Each end of a stator tooth needs a piece that keeps the coil off the steel and guides its wire, 24 to a motor and 288,000 a year. Heights count from the stack's end face and radii from the shaft: the tooth is 15 mm wide between radii 55 and 73 mm, inside which a shoe spreads to tips 2 mm thick and 4 mm from the next tooth's, with holes of 3 mm at 78 and 2 mm at 55.5 to locate in, and 0.25 mm slot liners stand 3 mm out along its flanks. A needle winds 56 turns of 1.18 mm wire under tension, which build up 5 mm at the inner end and 9 mm at the outer; at one end of the stack a circuit board then rests at 15 mm, with a 2 mm locating hole at radius 74.2 and wire holes 4.5 mm to each side of the tooth's middle line, 73.55 mm out along it, and hot resin is poured round it all, clear of the 51.5 mm bore radius.

It must insulate, hold its shape under wire tension and stand the motor's heat, so I mould it in flame-retardant PBT with 30 % glass.

The wire runs over a saddle 5 mm high with 2 mm corner radii. Its flanks stay straight for the first 3 mm, where the liners lap them, so the path from wire to steel is 3 mm long. Two cheeks hold the turns: 11 mm high inside and 15 mm outside, each 1 mm above the finished coil. The outer one also carries the board, and a tapered peg leads the board on.

Two grooves in that cheek, 1.3 mm wide, hold the coil's start and finish under their holes. Pegs 0.04 mm oversize press into the stack and keep the piece square. The saddle is cored from below to 2 mm walls with a middle rib, so that it does not sink.

CAD program (CadQuery, mm):

```python
"""Tooth insulator."""

from math import cos, radians, sin, sqrt
import cadquery as cq

CORE_DRAFT = 2
STATOR_ID = 103
TEETH = 12
TOOTH_W = 15
SHOE_Y = 55
YOKE_Y = 73
SLOT_MOUTH = 4
TIP_T = 2
PEG_D, PEG_Y, PEG_L, SHOE_PEG_D, SHOE_PEG_Y = 3, 78, 3, 2, 55.5  # two pegs hold each insulator square on its tooth
LINER_OUT = 3
SADDLE_R, SADDLE_WALL = 2, 2
SADDLE_H = LINER_OUT + SADDLE_R
INNER_CHEEK, OUTER_CHEEK, CHEEK_IN, CHEEK_OUT = (19.5, 11), (26, 15), 52.5, 75.5  # width and height, and the radii that they reach
POST_Y, POST_PEG_D, POST_PEG_L = 74.2, 1.8, 4
GROOVE_X, GROOVE_W, GROOVE_DEPTH = 4.5, 1.3, 1.2  # grooves in the outer cheek that hold start and finish under the board's holes


def spun(point, angle):
    """The point turned about the origin."""
    x, y = point
    return (x * cos(radians(angle)) - y * sin(radians(angle)), x * sin(radians(angle)) + y * cos(radians(angle)))


HALF_SLOT = 180 / TEETH

PEGS = [(PEG_Y, PEG_D), (SHOE_PEG_Y, SHOE_PEG_D)]


def rounded_rect(width, height, radius):
    """A sketch of a rectangle with round corners."""
    return cq.Sketch().rect(width, height).vertices().fillet(radius)


def insulator_body():
    """It has the tooth's own outline, so that the liners lie against its flanks and cheeks; z = 0 lies on the stack."""
    tip = spun((-SLOT_MOUTH / 2, sqrt((STATOR_ID / 2 + TIP_T) ** 2 - (SLOT_MOUTH / 2) ** 2)), -HALF_SLOT)
    root = (TOOTH_W / 2, SHOE_Y)
    wing_x = INNER_CHEEK[0] / 2
    wing_y = root[1] + (tip[1] - root[1]) * (wing_x - root[0]) / (tip[0] - root[0])
    shoe = [(wing_x, CHEEK_IN), (wing_x, wing_y), root]

    # Cheeks, on the shoe and on the yoke
    inner = (
        cq.Workplane("XY")
        .polyline([*shoe, *[(-x, y) for x, y in shoe[::-1]]])
        .close()
        .extrude(INNER_CHEEK[1], taper=0.6)
    )
    side = OUTER_CHEEK[0] / 2
    corner_y = sqrt(CHEEK_OUT**2 - side**2)
    outer = (
        cq.Workplane("XY")
        .moveTo(-side, YOKE_Y)
        .lineTo(side, YOKE_Y)
        .lineTo(side, corner_y)
        .threePointArc((0, CHEEK_OUT), (-side, corner_y))
        .close()
        .extrude(OUTER_CHEEK[1], taper=0.6)
    )
    inner, outer = (
        cheek.edges()
        .filter(lambda e: abs(e.tangentAt().z) > 0.9 and abs(e.Center().x) > root[0] + 1)
        .fillet(0.3)
        for cheek in (inner, outer)
    )

    # Saddle that the wire is drawn over
    saddle = (
        cq.Workplane("XY", origin=(0, SHOE_Y - 1, 0))
        .box(TOOTH_W, YOKE_Y - SHOE_Y + 2, SADDLE_H, centered=(True, False, False))
        .edges("|Y and >Z")
        .fillet(SADDLE_R)
    )

    # Foot, and the peg that leads the connection board onto the coil's ends
    foot = (
        cq.Workplane("XY", origin=(0, (POST_Y + PEG_Y + PEG_D) / 2, 0))
        .placeSketch(rounded_rect(2 * PEG_D + 1, PEG_Y + PEG_D - POST_Y, 1))
        .extrude(2, taper=1)
    )
    post_peg = cq.Solid.makeCone(
        POST_PEG_D / 2, POST_PEG_D / 2 - 0.2, POST_PEG_L, pnt=cq.Vector(0, POST_Y, OUTER_CHEEK[1])
    )
    return saddle.union(inner).union(outer).union(foot).union(post_peg)


def make_tooth_insulator():
    pocket = (TOOTH_W - 3 * SADDLE_WALL) / 2 - 0.2
    insulator = insulator_body()

    # Pegs into the stack
    for y, diameter in PEGS:
        peg = (
            cq.Workplane("XY", origin=(0, y, 0))
            .circle(diameter / 2 + 0.02)
            .extrude(-PEG_L)
            .faces("<Z")
            .chamfer(0.3)
        )
        insulator = insulator.union(peg)

    # The saddle is cored from below, on both sides of a rib
    core_x = (TOOTH_W - 2 * SADDLE_WALL - pocket) / 2
    for x in (-core_x, core_x):
        core = (
            cq.Workplane("XY", origin=(x, (SHOE_Y + YOKE_Y) / 2, 0))
            .placeSketch(rounded_rect(pocket, YOKE_Y - SHOE_Y, 1))
            .extrude(SADDLE_H - SADDLE_WALL, taper=CORE_DRAFT)
        )
        insulator = insulator.cut(core)

    # Grooves for the coil's start and finish
    grooves = (
        cq.Workplane("XY", origin=(0, 0, SADDLE_H))
        .pushPoints([(-GROOVE_X, YOKE_Y), (GROOVE_X, YOKE_Y)])
        .slot2D(2 * GROOVE_DEPTH, GROOVE_W, 90)
        .extrude(OUTER_CHEEK[1], taper=-0.6)
    )
    return insulator.cut(grooves)


result = make_tooth_insulator()
```
